A robot's top plate has a round-ended slot, 220 by 64 mm, through which people reach a stop button and a socket on the tray 22.5 mm below. We need 1,000 linings a year that close the space between the two plates around this slot, so that neither fingers nor dirt get at the wiring beside it. They carry no load; from the slot's centre, the 2.5 mm tray has two openings, 10.4 by 2 mm, at 45 mm left and right and 32.75 mm back, and a 58 mm round plate under the button is centred 80 mm right of the slot's centre.

A lining with no load only has to keep its shape and stay put. I cut a strip of 1.5 mm 5052 aluminium, 22.2 mm high, and roll its two ends round. That needs no tool of its own, and the two plates keep the strip from lifting out.

The inside follows the slot exactly, 220 by 64 mm, so there is no ledge under the top plate's edge and 1 to 3 mm remain round the button's plate. Two tabs, 10 mm wide, drop into the tray's openings and stop the back straight from shifting or turning. They are 2.2 mm long and end inside the tray's thickness.

The strip's ends meet at the middle of the front straight with a 0.4 mm gap. There they need no rolling, and no weld has to be cleaned up before powder coating.

With only friction to hold these two ends, a pull of 1 N draws one some 3 mm into the slot and opens the joint. So each end has a tab of its own, of the same size as those at the back, on the front straight 20 mm left and right of the slot's centre. I ask the tray's designer for two more openings of 10.4 by 2 mm for them, 32.75 mm forward of that centre.

The coating on the wall's two edges adds about 0.15 mm, so the top plate would rest on a wall cut as high as the 22.5 mm space it stands in. At 22.2 mm, about 0.15 mm stays free above the coated wall.

CAD program (FreeCAD, mm):

```python
"""Slot wall."""

import FreeCAD as App
import Part
from FreeCAD import Vector

LIGHT_T = 1.5
DISC_T = 2.5
SEAM_GAP = 0.4
SLOT_Y = 131
RING_H = 22.5
SLOT_L, SLOT_W = 220, 64
TAB_L = 10
WALL_TABS_X = (-45, 45)
END_TABS_X = (-20, 20)  # on the front straight, one for each end of the strip
WALL_TABS = [(x, SLOT_Y + (SLOT_W + LIGHT_T) / 2) for x in WALL_TABS_X]
WALL_TABS += [(x, SLOT_Y - (SLOT_W + LIGHT_T) / 2) for x in END_TABS_X]
TAB_H = DISC_T - 0.3
WALL_H = RING_H - 0.3  # room for the coating on both edges


def slot(length, width, height):
    r = width / 2
    c = length / 2 - r
    wire = Part.Wire([
        Part.LineSegment(Vector(-c, -r, 0), Vector(c, -r, 0)).toShape(),
        Part.Arc(Vector(c, -r, 0), Vector(c + r, 0, 0), Vector(c, r, 0)).toShape(),
        Part.LineSegment(Vector(c, r, 0), Vector(-c, r, 0)).toShape(),
        Part.Arc(Vector(-c, r, 0), Vector(-c - r, 0, 0), Vector(-c, -r, 0)).toShape(),
    ])
    return Part.Face(wire).extrude(Vector(0, 0, height))


wall = slot(SLOT_L + 2 * LIGHT_T, SLOT_W + 2 * LIGHT_T, WALL_H)
wall = wall.cut(slot(SLOT_L, SLOT_W, WALL_H))
wall = wall.cut(Part.makeBox(SEAM_GAP, 4 * LIGHT_T, WALL_H,
                             Vector(-SEAM_GAP / 2, -SLOT_W / 2 - 2 * LIGHT_T, 0)))
tabs = [Part.makeBox(TAB_L, LIGHT_T, TAB_H,
                     Vector(x - TAB_L / 2, y - SLOT_Y - LIGHT_T / 2, -TAB_H))
        for x, y in WALL_TABS]

result = wall.multiFuse(tabs).removeSplitter()
Part.show(result)
```
